Three thin leads, one of 1.0 mm and two of 1.2 mm, run down the hollow shaft of a camera's pan motor. The shaft turns 280 degrees each way. Its metal rims would chafe them, and they should turn with it, so that only the coil above flexes.

The shaft's bore is 5.8 mm and the motor is 10 mm long. At its lower end it stands on an arm with a 4.4 mm hole on the same axis; the leads continue there. At the upper end they enter from the coil, and nothing else is near. Glue may be used inside the shaft. Load is negligible. Sixty a year.

All this part does is keep soft insulation off metal, so a plain nylon tube with a rounded upper mouth is enough. It is sintered in PA12 with the other small prints; no tool is needed.

The outside is 5.6 mm, which leaves 0.1 mm all round for glue in the 5.8 mm shaft. The bore is 4 mm: the three leads make a bundle of about 2.5 mm, and the rest is room to bed them, so that they turn with the shaft. It is also a little smaller than the arm's 4.4 mm hole, so the leads don't touch that hole's edge. The wall comes to 0.8 mm.

It is 10.5 mm long. The lower end rests on the arm, and the upper end stands 0.5 mm proud of the motor, where the coil's leads bend over the rim. Outer edges are broken by 0.2 mm. The leads bend over the bore's upper edge and work there as the shaft turns, and a square edge could chafe them, so it is rounded by 0.5 mm; with the outer edge's 0.2 mm, that still leaves 0.1 mm of the 0.8 mm wall flat. The bore's lower edge stays square, as the leads run straight on there, so the liner goes in with its rounded end up.

CAD program (FreeCAD, mm):

```python
"""Yaw liner. Lines the yaw motor's hollow shaft. The leads are bedded in it and turn with it, so that only their coil flexes."""

import FreeCAD as App
import Part
from FreeCAD import Vector

YAW_MOTOR = dict(d=26, h=10, plate=2.4, screw=2, pitch=0.4, base_pcd=19, bell_pcd=12, bearing=(7, 11, 2.5), bore=5.8)
YAW_LINER_BORE = 4
YAW_LINER_MOUTH = 0.5  # radius of the bore's upper edge, which the leads bend over


def spun(corners):
    """Revolves corners (radius, height) about the z axis."""
    points = [Vector(r, 0, z) for r, z in corners]
    face = Part.Face(Part.makePolygon(points + points[:1]))
    return face.revolve(Vector(0, 0, 0), Vector(0, 0, 1), 360)


def sleeve_section(bore, outside, low, high, edge=0.2):
    """The section of a ring with its outer edges broken."""
    return [(bore / 2, low), (outside / 2 - edge, low), (outside / 2, low + edge), (outside / 2, high - edge), (outside / 2 - edge, high), (bore / 2, high)]


section = sleeve_section(YAW_LINER_BORE, YAW_MOTOR["bore"] - 0.2, 0, YAW_MOTOR["h"] + 0.5)
liner = spun(section)
mouth = [
    e
    for e in liner.Edges
    if isinstance(e.Curve, Part.Circle)
    and abs(e.Curve.Radius - YAW_LINER_BORE / 2) < 1e-4
    and e.CenterOfMass.z > YAW_MOTOR["h"] / 2
]
liner = liner.makeFillet(YAW_LINER_MOUTH, mouth)

result = liner
Part.show(result)
```
